Design the roller at the free end of a scissor lift's leg. The lift raises a conveyor with a robot arm on a greenhouse vehicle, and four rollers carry the sliding ends.

- Track: a channel of S235 steel, 59.5 mm high inside and 28 mm deep to its web.
- Bearing: a flanged composite bush, 23 mm outside, 20 mm long under its 30 mm flange, pressed into the roller.
- Load: up to 1 kN, upward or downward, since the arm can overhang the lift.
- Motion: about 240 mm of slow rolling per stroke.
- Damp air; nobody will grease it.

We need 200 a year.

The load changes sides, so the roller must run on either flange of the channel without touching the other. At 58 mm diameter it has 1.5 mm of play in the 59.5 mm track.

It is 20 mm wide, the length of the bush, and so stays clear of the channel's web. Chamfers of 1.5 mm leave 17 mm of tread. On that line 1 kN gives √(1000 x 115,000 / (π x 17 x 29)) = 272 MPa of contact pressure. S235 begins to yield under a roller at about 390 MPa, so the track lasts.

The roller is turned from stainless steel 304 bar and left bare: one bore of 23 mm for the press fit, with 0.5 mm lead-ins.

Blackened C45 is harder and turns more easily, but it would miss the brief: blackening keeps rust off only while it is oiled, and here the air is damp and nobody will do it. 304 yields sooner than the track. With a yield strength of 190 MPa it begins to yield under the line load at about 390 x 190 / 235 = 315 MPa, still above the 272.

The part in FreeCAD (millimetres):

```python
"""Track roller, turned from stainless steel 304 and left bare."""

import FreeCAD as App
import Part
from FreeCAD import Vector

EDGE = 0.5  # lead-in chamfer
TRACK_ROLLER_D, TRACK_ROLLER_W = 58, 20
BUSH_OD = 23


def turned(profile):
    """Half section of a round piece about z, from (diameter, z, chamfer)."""
    points, corners = [Vector(p[0] / 2, 0, p[1]) for p in profile], []
    for k, (here, given) in enumerate(zip(points, profile)):
        size = given[2]
        for beside in (points[k - 1], points[(k + 1) % len(points)]):
            corners.append(here + (beside - here).normalize() * size)
    return Part.Face(Part.makePolygon(corners + corners[:1]))


roller = turned([(BUSH_OD, -TRACK_ROLLER_W, EDGE), (TRACK_ROLLER_D, -TRACK_ROLLER_W, 1.5), (TRACK_ROLLER_D, 0, 1.5), (BUSH_OD, 0, EDGE)]).revolve(Vector(0, 0, 0), Vector(0, 0, 1), 360)

result = roller
Part.show(result)
```
